A hollow steering column stands on the inner ring of a slewing bearing, and this part spreads its load to the ring.
1. Datum: the steering axis and the inner ring's top face.
2. The column is a 110 mm tube. Its lower end is turned to 99.8 mm and passes through into the ring; the shoulder above sits on this part, 10 mm over the datum.
3. Six M8 cap screws on a circle of 128 mm go down through the ring. Their heads are 13 mm across.
4. The bearing's fixed outer ring has a bore of 150 mm and stands 2 mm above the datum.
5. A pull on the handle bends the column with 365 N m at this joint.
6. 60 a year.

The joint asks for a flat flange that stays inside the fixed ring. I laser-cut a disc of 146 mm from 10 mm S235, which leaves 2 mm all round to the outer ring's bore. The 100.1 mm hole fits over the column's turned end, so the column itself centres the parts before welding.

With 365 N m on six screws, the most loaded one pulls 4 × 365 / (6 × 0.128) = 1,900 N. It acts 9 mm outside the tube's wall. Spread at 45° from the 13 mm head, it bends a strip 31 mm wide there, and the 10 mm plate sees 6 × 1,900 × 9 / (31 × 10²) = 33 MPa, far below the 235 MPa at which it yields.

The screw holes are 9 mm. The heads come within 2.5 mm of the tube, and the tube can be welded on that side only. A fillet that clears them has a throat under 1.8 mm, which is too thin for 10 mm plate; that wants 3 mm. So I ask the column's designer to turn a bevel of 4 mm at 45° round the outer edge of the tube's shoulder, and the weld fills it flush. Of the shoulder's 5.1 mm, 1.1 mm is left; 0.95 mm of that lies outside the 100.1 mm hole, sits on the flange and sets the height. The weld then clears the heads and carries the 365 N m at about 10 MPa. The flange itself needs no bevel and stays flat.

The model, in CadQuery:

```python
"""Column foot."""

import cadquery as cq

CLEAR = {3: 3.4, 4: 4.5, 5: 5.5, 6: 6.6, 8: 9, 10: 11}
RING_BORE = 100
RING_MID = 150
INNER_PCD = 128
FLANGE_T = 10

result = (
    cq.Workplane("XY")
    .circle(RING_MID / 2 - 2)
    .circle((RING_BORE + 0.1) / 2)
    .polarArray(INNER_PCD / 2, 30, 360, 6)
    .circle(CLEAR[8] / 2)
    .extrude(FLANGE_T)
)
```
